A drone's fuel cells breathe through sloping openings in its shell. Each opening needs a grille that one hand can swing open for access.

Measure down the slope from the hinge pin, 2 mm in diameter and 40 mm long, 3.25 mm above a flat seat. The opening runs from 11 to 115 mm and widens from 53 to 166 mm. The flat seat ends at 126 mm. A fixed lug, 24 mm wide, holds the middle of the pin; it reaches 8 mm down the slope and is 6 mm high. A magnet of 25 x 5 x 2 mm sits under the shell's skin at 120 mm, to hold the grille shut against a like one in it.

At least 60 cm² must stay free for air. The grille opens 143°. Outdoor use, 60 a year.

The outline follows the opening: a trapezium that reaches 124 mm from the pin and widens from 54 to 192 mm before its corners are rounded. It covers the opening's edge all round and stays on the flat seat.

Sixteen slats run across it, 2.6 mm wide at a pitch of 6.3 mm. That leaves 3.7 mm gaps, or 60% of an area of about 114 cm²: about 68 cm² for air. The slats are 5 mm deep, since the longest span about 150 mm.

The narrow end is rounded about the pin, so that it can turn close to the seat. A notch 24.6 mm wide clears the lug, and the 2.3 mm pin hole runs free. A pocket 2.1 mm deep in the underside, at 120 mm, takes the magnet.

Frame, slats and hinge come out as one piece of sintered PA12, without supports or a mould.

The part in build123d (millimetres):

```python
"""Hatch."""

import math
from build123d import *

HINGE_UP = 3.25
HINGE_PIN = 2
HATCH_T, HATCH_TO = 6, 124
KNUCKLE_R = HATCH_T - HINGE_UP
HATCH_NARROW, HATCH_WIDE = 27, 96  # half widths at both ends, before rounding
HATCH_R1, HATCH_R2, HATCH_FRAME = 8, 20, 6
OPENING_FROM = 11
OPENING_TO = 115
SLAT_W, SLAT_T, SLAT_PITCH, SLATS = 2.6, 5, 6.3, 16
LUG_W = 24
LUG_L = 8
MAGNET, MAGNET_AT = (5, 25, 2), 120


def cos(degrees):
    return math.cos(math.radians(degrees))


def tan(degrees):
    return math.tan(math.radians(degrees))


UP = (Align.CENTER, Align.CENTER, Align.MIN)


def hatch_outline(grow=0.0, start=None, end=None, slope=0):
    """The hatch seen square on, or from above if it lies on a slope; start and end move its narrow and wide ends, for the openings inside it."""
    flare = math.degrees(math.atan((HATCH_WIDE - HATCH_NARROW) / (HATCH_TO + KNUCKLE_R)))
    start, end = start or -KNUCKLE_R - grow, end or HATCH_TO + grow
    narrow, wide = (HATCH_NARROW + (x + KNUCKLE_R) * tan(flare) + grow / cos(flare) for x in (start, end))
    start, end = start * cos(slope), end * cos(slope)
    with BuildSketch() as outline:
        Polygon((start, -narrow), (end, -wide), (end, wide), (start, narrow), align=None)
        fillet(outline.vertices().group_by(Axis.X)[-1], HATCH_R2 + grow)
        fillet(outline.vertices().group_by(Axis.X)[0], max(HATCH_R1 + grow, 5))
    return outline.sketch


with BuildPart() as hatch:
    with BuildSketch():
        add(hatch_outline())
    extrude(amount=HATCH_T)
    with BuildSketch(Plane.XY.offset(-1)):
        add(hatch_outline(-HATCH_FRAME, OPENING_FROM, OPENING_TO))
    extrude(amount=HATCH_T + 2, mode=Mode.SUBTRACT)
    with BuildSketch(Plane.XY.offset(HATCH_T - SLAT_T)):
        with Locations(((OPENING_FROM + OPENING_TO) / 2, 0)):
            with GridLocations(SLAT_PITCH, 0, SLATS, 1):
                Rectangle(SLAT_W, 2 * HATCH_WIDE)
        add(hatch_outline(-HATCH_FRAME / 2), mode=Mode.INTERSECT)
    extrude(amount=SLAT_T)
    with BuildSketch(Plane.XZ):  # the narrow end is rounded about the pin
        with Locations((-KNUCKLE_R, HINGE_UP)):
            Rectangle(2 * KNUCKLE_R, 2 * HATCH_T)
        with Locations((0, HINGE_UP)):
            Circle(KNUCKLE_R - 0.05, mode=Mode.SUBTRACT)
            Circle(HINGE_PIN / 2 + 0.15)
    extrude(amount=HATCH_WIDE, both=True, mode=Mode.SUBTRACT)
    Box(2 * LUG_L + 2, LUG_W + 0.6, 3 * HATCH_T, mode=Mode.SUBTRACT)
    with Locations((MAGNET_AT, 0)):
        Box(MAGNET[0] + 0.3, MAGNET[1] + 0.3, MAGNET[2] + 0.1, align=UP, mode=Mode.SUBTRACT)

result = hatch.part
```
